We need a folding propeller blade for a spraying drone, for the rotors that turn clockwise seen from above. Two blades make a rotor of 1.25 m.

Each blade swings on a 15.9 mm round pivot, 60 mm from the rotor's axis. It lies between two slippery washers, 30 mm across, with 12 mm between them; a wave spring presses on the upper one and can give 0.4 mm more. To stow, both blades of a rotor are laid to the same side, so each must be able to fold back by 105° and forward by 112°, and in flight it finds its own line.

In hover a blade lifts 156 N at 2,250 rpm, for 9.1 N m of torque. In a hard pull-up it lifts 250 N at 2,850 rpm. It works wet, in sun and among chemicals, and gets knocked when it is folded. Farmers replace blades often, so the price matters: 80,000 a year for new machines, plus spares.

Price and volume rule out laminated blades, so this one is moulded in PA6-GF30 and its sections are made thick enough for the softer material.

From pivot to tip it is 566 mm. The chord grows to 80.5 mm at 110 mm from the pivot and falls to 25.5 mm at the tip. Pitch falls from 17° to 11°, because the air meets the outer sections faster and so at a flatter angle. Thickness goes from 11.6 mm in the neck to 2.8 mm at the tip, and the edges keep a 1 mm land that the mould can fill.

The eye is 32 mm across and 12 mm high, with a 16.15 mm bore that turns freely on the pivot. Neck and eye would sink and cool slowly if they were solid. Seven slots, 2.2 mm wide, core the neck from below, and a groove in each face thins the eye. The slots run along the blade, so the ribs between them carry its pull. I estimate 20 to 29 MPa in the neck in hover, still to be tested by spinning. The hard pull-up raises that to as much as 46 MPa. The eye is worse off: the blade then pulls with about 4.7 kN, which is 29 MPa on average beside the bore and some 70 MPa at its edge, where wet PA6-GF30 breaks at about 100 MPa. So the blades must be spun wet, and faster than 2,850 rpm.

The blade for the other rotors is this one's mirror image and fits the same pivot, but here it would push down, and the drone could tip over at take-off. So this one has a raised "CW" on its top, 80 mm from the pivot, in letters 6 mm high and 0.4 mm proud. I've asked the other blade's designer for a "CCW" in the same place, so that the farmer never has to judge a blade by its twist.

CAD program (CadQuery, mm):

```python
"""Blade cw."""

from math import cos, radians, sin, sqrt, tan
import cadquery as cq

DRAFT = 1


def polar(r, angle, x=0, y=0):
    return x + r * cos(radians(angle)), y + r * sin(radians(angle))


def slot(x0, x1, y, width, z0, z1, draft):
    """A strip along x with round ends, narrowing toward z1."""
    r0 = width / 2
    r1 = r0 - (z1 - z0) * tan(radians(draft))
    body = (cq.Workplane("YZ", origin=(x0, y, 0))
            .polyline([(-r0, z0), (r0, z0), (r1, z1), (-r1, z1)]).close().extrude(x1 - x0))
    for x, s in ((x0, 1), (x1, -1)):
        end = (cq.Workplane("YZ", origin=(x, y, 0))
               .polyline([(0, z0), (s * r0, z0), (s * r1, z1), (0, z1)]).close()
               .revolve(180, (0, 0, 0), (0, 1, 0)))
        body = body.union(end)
    return body


def open_ring(r, width, gap, z0, z1, x=0):
    """A ring, open by the angle gap on both sides of +x, narrowing toward z1."""
    inset = abs(z1 - z0) * tan(radians(DRAFT))
    inner, outer = r - width / 2, r + width / 2
    ring = (cq.Workplane("XZ", origin=(x, 0, 0))
            .polyline([(inner, z0), (outer, z0), (outer - inset, z1), (inner + inset, z1)]).close()
            .revolve(360, (0, 0, 0), (0, 1, 0)))
    # the wedge leans back, which gives the ends of the ring their draft
    corners = [(x, 0), polar(5 * r, -gap, x), polar(5 * r, gap, x)]
    outline = cq.Wire.makePolygon([cq.Vector(u, v, z0) for u, v in corners], close=True)
    wedge = cq.Solid.extrudeLinear(outline, [], cq.Vector(-inset / sin(radians(gap)), 0, z1 - z0))
    return ring.cut(cq.Workplane(obj=wedge))


BOSS_D = 16
EYE_H = 12
BLADE = [(6, 14, -14, 0, 11.4, 0, 0), (24, 21, -22, 2, 11.6, 0, -0.3), (46, 27, -38, 9, 10.6, 1.2, -2), (74, 30, -46, 15, 8.8, 3.6, -3.6), (110, 30, -47, 17, 7.4, 5, -4.4),
         (160, 28, -45, 17, 6.6, 4.6, -4), (225, 25, -40, 16, 6.6, 4, -1.5), (300, 22, -35, 14.5, 6.3, 3.2, 3), (385, 18, -29, 13, 5.4, 2.6, 7.5),
         (475, 14, -23, 12, 4.2, 2, 11.5), (566, 8, -17, 11, 2.8, 1.2, 15)]
EYE_D, EYE_FLAT, EDGE_LAND = 32, 6, 1
ROOT_SKIN, ROOT_SLOT_W, EYE_GROOVE = 4.6, 2.2, (12.9, 2, 2.6)   # the thick root is cored from below, along its load, and the eye is grooved
ROOT_SLOTS = [(23, 42, 105), (16.8, 19, 160), (10.2, 8.5, 165), (3.4, 10, 165), (-3.4, 10, 145), (-10.2, 8.5, 115), (-16.8, 32, 84)]   # across the chord, from, to


def aerofoil(x, lead, trail, angle, thick, camber, droop):
    steps = [k / 8 for k in range(9)]

    def skin(side):
        swell = lambda t: (thick - EDGE_LAND) / 2 * sin(radians(180 * t ** 0.55)) ** 0.8 if 0 < t < 1 else 0
        ys = [lead + (trail - lead) * t for t in steps]
        return [cq.Vector(x, y, y * tan(radians(angle)) - droop + camber * 4 * t * (1 - t) + side * (EDGE_LAND / 2 + swell(t))) for t, y in zip(steps, ys)]

    back, belly = skin(1), skin(-1)
    return cq.Wire.assembleEdges([cq.Edge.makeSpline(back, parameters=steps), cq.Edge.makeLine(back[-1], belly[-1]),
                                  cq.Edge.makeSpline(belly[::-1], parameters=steps), cq.Edge.makeLine(belly[0], back[0])])


def make_eye():
    """A disc with a small flat at -x, where the mould's gate is trimmed off."""
    half, r = EYE_H / 2, EYE_D / 2
    inset = half * tan(radians(DRAFT))
    flat = sqrt(EYE_D ** 2 - EYE_FLAT ** 2) / 2
    eye = (cq.Workplane("XZ")
           .polyline([(0, -half), (-r + inset, -half), (-r, 0), (-r + inset, half), (0, half)]).close()
           .revolve(360, (0, 0, 0), (0, 1, 0)))
    trim = (cq.Workplane("XZ")
            .polyline([(-EYE_D, -half), (-flat + inset, -half), (-flat, 0), (-flat + inset, half), (-EYE_D, half)]).close()
            .extrude(EYE_D, both=True))
    return eye.cut(trim)


def make_blade_ccw():
    """8 to 11 % thick beyond the neck, so that it holds its pitch to 4,400 rpm; origin in the middle of the eye. The neck rises at the angle at which the blade cones in flight."""
    half, (r, width, web) = EYE_H / 2, EYE_GROOVE
    blade = make_eye().union(cq.Workplane(obj=cq.Solid.makeLoft([aerofoil(*row) for row in BLADE])))
    under_skin = blade.translate((0, 0, -ROOT_SKIN))
    for y, x0, x1 in ROOT_SLOTS:
        blade = blade.cut(slot(x0, x1, y, ROOT_SLOT_W, -10, 16, 0.6).intersect(under_skin))
    for s in (1, -1):
        blade = blade.cut(open_ring(r, width, 66, s * half, s * web))
    return blade.cut(cq.Workplane("XY").circle((BOSS_D + 0.15) / 2).extrude(half, both=True))


MARK_X, MARK_T = 80, 0.4                                # tells the blade from its mirror image, which fits the same pivot


def letters_cw(x, z0, z1):
    """C and W, 6 high, with their middle at x."""
    c, w = x - 4, x + 3.5
    strokes = [(-3, -1.5), (0, -1.5), (0, 1.5), (3, 1.5)]   # of the W: middle at the top, at the foot
    letter_w = cq.Workplane("XY")
    for top, foot in strokes:
        stroke = (cq.Workplane("XY", origin=(w, 0, z0))
                  .polyline([(foot - 0.5, -3), (foot + 0.5, -3), (top + 0.5, 3), (top - 0.5, 3)]).close()
                  .extrude(z1 - z0, taper=DRAFT))
        letter_w = letter_w.union(stroke) if letter_w.solids().size() else stroke
    return [open_ring(2.5, 1, 45, z0, z1, c), letter_w]


twin = make_blade_ccw().mirror("XZ")
raised = twin.translate((0, 0, MARK_T))                 # the letters follow the top skin, and start above the slots
for letter in letters_cw(MARK_X, 9, 14):
    twin = twin.union(letter.intersect(raised))

result = twin
```
